The left upright of a robot's screen frame needs a foot on the chassis. x runs outward from the robot's middle, y rearward from the drive axle, z from the floor.

Chassis plate: top at z 200, M6 joints at x 180, y ±50 and ±125.

Upright: a channel open outward, web x 203 to 211, flanges 4 thick and 52 apart inside. It leans back 7.5 degrees. Along it, s starts at y −50, z 242, with depth d square to it; the channel's middle is d 50 and its lower end s 12. M6 threads in the web: d 37 and 63, s 42 and 90. A sensor lead passes at d 50, s 54. Cables up to 4 mm thick share the channel, under a cover at x 223. The deck cover, z 239 to 242, lies round the foot; it is open from x 207 outward, y −34 to 36.

The joint takes 23 N m fore and aft and 10 N m sideways. The finished frame is lowered onto both feet at once, and the uprights' spacing must come out true. Yearly: 2,000.

The channel is open outward, so the foot can stand inside it and leave the outside clean. I make an angle of 4 mm S235: a base 270 long across all four joints, and a wall from which a tongue rises at the upright's 7.5 degrees.

The tongue is 51 wide in the 52 channel and lies 0.2 off the web, with 7.8 mm left to the cover for cables. The bent tip narrows this to 5.4 mm and M6 button heads to 4.5 mm, which still passes the 4 mm cables. Two shoulders at s 12 carry the channel's flanges, so the screws don't hold the weight. Beside the lower screw holes 38 × 4 remains: sideways, 10 N m gives about 100 MPa there; fore and aft, 23 N m gives 17 MPa.

To let the frame find both feet, the tongue tapers near its top and its last 20 mm is bent outward by 7 degrees. Base holes are 7 for M6, so both feet can be set against a gauge bar before tightening. A 10 mm hole passes the sensor lead. The part is laser-cut, brushed, bent tip first and then base, and zinc-plated. Brushing takes the sharpness off every cut edge, the tip's sides and corners too. Cables can lie against the tip's outer edge, and the sensor lead against the rim of its hole; left sharp, both could cut the insulation, so I round them by 0.5 mm before plating.

CAD program (CadQuery, mm):

```python
"""Left foot, drawn as the right one and then mirrored: it lies at negative x, where the brief counts x outward.
The portal is the screen frame, and a core is an upright's channel."""

import math
import cadquery as cq

WALL = 3
DECK_Z = 242
LEAN = 7.5
PORTAL = cq.Location((0, -50, DECK_Z), (1, 0, 0), -LEAN)
INNER_X = 200
CORE_Y = 50  # middle of the upright cores
SENSOR_S = 54
UPPER_Z = 196
UPPER_T = 4
UPPER_TOP = UPPER_Z + UPPER_T
POSTS = [(x, y) for x in (-180, 180) for y in (-125, 125)]
FOOT_BOLTS = [(x, y) for x in (-180, 180) for y in (-50, 50)]
STEEL_T = 4  # the foot's sheet
EDGE_R = 0.5  # rounds the edges that cables lie against
CORE_S, TONGUE_GAP, FLARE_Z, TONGUE_FLARE = (12, 809), 0.2, 345, (20, 7)  # the tongue's tip: so long, and bent out by so many degrees
CORE_BOLTS = [(CORE_Y + y, s) for y in (-13, 13) for s in (42, 90)]


def tan(degrees):
    return math.tan(math.radians(degrees))


CORE_X = INNER_X + WALL
WEB_T = 8
WEB_X = CORE_X + WEB_T
TONGUE_X = WEB_X + TONGUE_GAP


def upright(y, s):
    """A point of the portal's side view in the robot's coordinates."""
    spot = (PORTAL * cq.Location((0, y, s))).toTuple()[0]
    return spot[1], spot[2]


def make_right_foot():
    """An angle across the plate's four joints, with a tongue that stands in the core's channel. The tongue's flared tip leads the core in, and the core's flanges land on its two shoulders.
    The holes in the base are wide: both feet are bolted down against a gauge bar between their tongues."""
    half, near, far, lip, seat = STEEL_T / 2, CORE_Y - 25.5, CORE_Y + 25.5, UPPER_TOP + 24, CORE_S[0]
    (tip, angle), wall, straight = TONGUE_FLARE, TONGUE_X + half, 120

    # the bent sheet, seen from the front as (x, z)
    tip_x, tip_z = wall + tip * tan(angle), FLARE_Z + tip
    across, down = half * math.cos(math.radians(angle)), half * math.sin(math.radians(angle))
    bend = half * tan(angle / 2)
    heel_out, heel_in = (wall + half, UPPER_TOP), (wall - half, UPPER_TOP + STEEL_T)
    flare_out, flare_in = (wall + half, FLARE_Z - bend), (wall - half, FLARE_Z + bend)
    tip_out, tip_in = (tip_x + across, tip_z - down), (tip_x - across, tip_z + down)
    foot = (
        cq.Workplane("XZ")
        .polyline([(166, UPPER_TOP), heel_out, flare_out, tip_out, tip_in, flare_in, heel_in, (166, UPPER_TOP + STEEL_T)])
        .close()
        .extrude(140, both=True)
    )
    for (x, z), radius in [
        (heel_in, STEEL_T),
        (heel_out, 2 * STEEL_T),
        (flare_out, STEEL_T),
        (flare_in, 2 * STEEL_T),
        (tip_out, EDGE_R),  # the tip's outer edge
    ]:
        foot = foot.edges(cq.selectors.NearestToPointSelector((x, 0, z))).fillet(radius)

    # its outline, seen from the side as (y, z)
    shape = [
        (-135, UPPER_Z), (135, UPPER_Z), (135, lip),
        upright(far + 5.5, -7), upright(far + 5.5, seat), upright(far, seat), upright(far, straight), upright(far - 6, straight + 20),
        upright(near + 6, straight + 12), upright(near, straight - 8), upright(near, seat), upright(near - 5.5, seat), upright(near - 5.5, -14),
        (-135, lip),
    ]
    outline = (
        cq.Workplane("YZ", origin=(160, 0, 0))
        .polyline(shape)
        .close()
        .extrude(70)
        .edges("|X")
        .filter(lambda e: abs(e.Center().z - lip) < 5)
        .fillet(6)
    )
    foot = foot.intersect(outline)

    base_holes = cq.Workplane("XY", origin=(0, 0, UPPER_TOP - 1)).pushPoints(POSTS + FOOT_BOLTS).circle(7 / 2).extrude(6)
    tongue = cq.Workplane("YZ", origin=(TONGUE_X - 1, 0, 0))
    core_holes = tongue.pushPoints([upright(*at) for at in CORE_BOLTS]).circle(6.6 / 2).extrude(6)
    sensor_hole = tongue.pushPoints([upright(CORE_Y, SENSOR_S)]).circle(10 / 2).extrude(6)
    foot = foot.cut(base_holes).cut(core_holes).cut(sensor_hole)

    return (
        foot.edges("%CIRCLE")
        .filter(lambda e: abs(e.radius() - 5) < 0.01 and e.Center().x > wall)
        .fillet(EDGE_R)  # where the sensor lead enters its hole
    )


part = make_right_foot()

result = part.mirror("YZ")
```
